At each end of a servo rotor's laminated core we want a ring that closes the pack and gives the balancer places to add weight. There are two to a motor, so 4,000 a year.

The ring is pressed on a 45.06 mm shaft seat. One face lies on the core, which is 86 mm across and carries magnets from radius 43 outward. The other is held by a shaft collar 50 mm across, or by a circlip that reaches 56 mm. Along the shaft there are 4 mm for it.

At the front, three fixed screw heads reach in to 42.5 mm from the axis beside the ring. It turns at 2,000 rpm. Weight is added as a paste that sets, and the ring mustn't draw flux from the magnets' ends.

Stainless 304 is barely magnetic, so the ring doesn't bridge the magnets' ends. It is a flat part, laser cut from plate with a small bore, then bored to 45 mm for a press fit of 0.06 mm. A 0.5 mm chamfer leads it onto the shaft.

The outside is 82 mm, which passes the fixed screw heads with 1.5 mm to spare. The thickness is the full 4 mm, to press the pack evenly.

Twelve holes of 6 mm on a 68 mm circle take the balancing paste. Their inner edges lie at 62 mm, clear of the circlip, so they stay open to the balancer when the rotor is complete. The core closes them at the back and makes cups of them. Twelve places, 30° apart, let a correction be split between two neighbours.

The model, in FreeCAD:

```python
"""Balance ring."""

import FreeCAD as App
import Part
from FreeCAD import Vector

LEAD_IN = 0.5
CORE_BORE = 45
RING_D, RING_T, RING_HOLES, RING_PCD, RING_HOLE_D = 82, 4, 12, 68, 6

ring = Part.makeCylinder(RING_D / 2, RING_T).cut(Part.makeCylinder(CORE_BORE / 2, RING_T))
bore_rim = [
    e for e in ring.Edges
    if isinstance(e.Curve, Part.Circle)
    and abs(e.Curve.Radius - CORE_BORE / 2) < 1e-6
    and abs(e.CenterOfMass.z - RING_T) < 1e-6
]
ring = ring.makeChamfer(LEAD_IN, bore_rim)

hole = Part.makeCylinder(RING_HOLE_D / 2, RING_T + 2, Vector(RING_PCD / 2, 0, -1))
holes = [
    hole.rotated(Vector(0, 0, 0), Vector(0, 0, 1), i * 360 / RING_HOLES)
    for i in range(RING_HOLES)
]
ring = ring.cut(holes)  # these take the balancing compound

result = ring
Part.show(result)
```
